Design the propeller that turns anticlockwise, seen from above, on a small racing quadcopter. It is pushed on a plain 1.5 mm shaft by hand and pulled off again, with no screws.

Datum: the motor's top face, z up. The shaft ends at z = 6.6. Neighbouring propellers of the same size turn on axes 74.2 mm away, and the canopy stays at least 35 mm from this axis.

It must lift 1.2 N at 45,000 rpm. The motor's torque peaks at 6.7 mN m, and the hub may neither slip nor creep loose after damp storage. Our presses don't fill thin blades with polycarbonate. Yearly need: 6,000.

Two blades, 65 mm across, leave 9 mm to the next propeller and at least 2.5 mm to the canopy. The tips run at 153 m/s, which alone pulls an even blade to about ρv²/2 = 16 MPa, and a narrow root to somewhat more. Glass-filled nylon bears that, fills the blade and keeps its grip better than plain nylon when damp.

The blades are widest, 8.2 mm in plan, at 11 to 14 mm from the axis. Their thickness falls from 1.3 mm at the root to 0.85 mm at the tip, with edges 0.6 mm thick so that the melt reaches them.

The hub is 4.6 mm across and takes 3.3 mm of shaft. Three flutes in its 1.42 mm bore leave narrow ribs, which crush on the shaft and ask less push than a full bore would. A 1 mm vent lets air out, and the step below it stops the shaft. Grip after damp storage has to be tested.

The part in CadQuery (millimetres):

```python
"""Propeller CCW. z = 0 is the underside of its hub, 3.3 mm above the motor's top face.
SHAFT_Z and PROP_Z are heights from the underside of the motor's base, 10.9 mm below that face."""

import math
import cadquery as cq

SHAFT_D, SHAFT_Z, SHAFT_L, SHAFT_LEAD_IN = 1.5, -1.5, 19, 0.3
PROP_Z, HUB_D, HUB_H, HUB_BAND, HUB_DOME_R, HUB_DRAFT = 14.2, 4.6, 6, 2.9, 1.7, 1
PROP_CRUSH = 0.08  # so much the ribs in the hub stand inside the shaft's diameter
PROP_BORE, PROP_BORE_H, VENT_D = SHAFT_D - PROP_CRUSH, SHAFT_Z + SHAFT_L - PROP_Z, 1
FLUTES, FLUTE_D, FLUTE_AT = 3, 1.15, 0.45  # they leave three steep crush ribs to grip the shaft
BLADE_LAND, BLADE_CAMBER = 0.6, 0.035
BLADE = [(1.2, -1.5, 1.5, 1.3, 2, 1.3), (3, -2.4, 2.2, 1.3, 2.3, 1.2), (5, -3.2, 3, 1.3, 2.8, 1.1), (8, -3.8, 3.8, 1.1, 3.3, 1.1),
         (11, -4, 4.2, 1, 3.5, 1.05), (14, -3.8, 4.4, 1, 3.4, 1), (18, -3.5, 4.4, 1, 3, 1), (22, -3, 4.4, 1.1, 2.7, 1),
         (26, -2.6, 4.2, 1.2, 2.4, 1), (29, -2.2, 3.8, 1.3, 2.2, 0.95), (30.8, -2, 2.7, 1.3, 2, 0.95), (31.8, -1.9, 1, 1.3, 1.7, 0.9),
         (32.4, -1.8, -0.8, 1.3, 1.4, 0.85)]


def blade_line(row, hand, side):
    """Points from trailing to leading edge on the top (side 1), the camber line (0) or the underside (-1) of a blade."""
    x, y0, y1, z0, z1, thick = row
    points = []
    for t in (0, 0.15, 0.3, 0.5, 0.7, 0.85, 0.95, 1):
        fullness = math.sin(math.pi * t ** 1.2) ** 0.6 if 0 < t < 1 else 0
        z = z0 + (z1 - z0) * t + 4 * BLADE_CAMBER * (y1 - y0) * t * (1 - t)
        points.append(cq.Vector(x, hand * (y0 + (y1 - y0) * t), z + side * (BLADE_LAND + (thick - BLADE_LAND) * fullness) / 2))
    return points


hand = 1

sections = []
for row in BLADE:
    top, under = blade_line(row, hand, 1), blade_line(row, hand, -1)
    sections.append(cq.Wire.assembleEdges([
        cq.Edge.makeSpline(top),
        cq.Edge.makeLine(top[-1], under[-1]),
        cq.Edge.makeSpline(under[::-1]),
        cq.Edge.makeLine(under[0], top[0]),
    ]))
blade = cq.Workplane(obj=cq.Solid.makeLoft(sections))

draft = math.radians(HUB_DRAFT)
dome_z = HUB_H - HUB_DOME_R
dome_x = HUB_D / 2 - HUB_DOME_R / math.cos(draft) - (dome_z - HUB_BAND) * math.tan(draft)
hub = (
    cq.Workplane("XZ")
    .moveTo(0, 0)
    .lineTo(HUB_D / 2, 0)
    .lineTo(HUB_D / 2, HUB_BAND)
    .lineTo(dome_x + HUB_DOME_R * math.cos(draft), dome_z + HUB_DOME_R * math.sin(draft))
    .tangentArcPoint((dome_x, HUB_H), relative=False)
    .lineTo(0, HUB_H)
    .close()
    .revolve(360, (0, 0, 0), (0, 1, 0))
)

bore = (
    cq.Sketch()
    .circle(PROP_BORE / 2)
    .parray(FLUTE_AT, 90, 360, FLUTES)
    .circle(FLUTE_D / 2)
    .reset()
    .clean()
)
lead_in = cq.Solid.makeCone(PROP_BORE / 2 + SHAFT_LEAD_IN, PROP_BORE / 2 - SHAFT_LEAD_IN, 2 * SHAFT_LEAD_IN)

result = (
    hub
    .cut(cq.Workplane("XY").placeSketch(bore).extrude(PROP_BORE_H))
    .cut(cq.Workplane(obj=lead_in))
    .cut(cq.Workplane("XY").circle(VENT_D / 2).extrude(HUB_H))
    .union(blade)
    .union(blade.rotate((0, 0, 0), (0, 0, 1), 180))
)
```
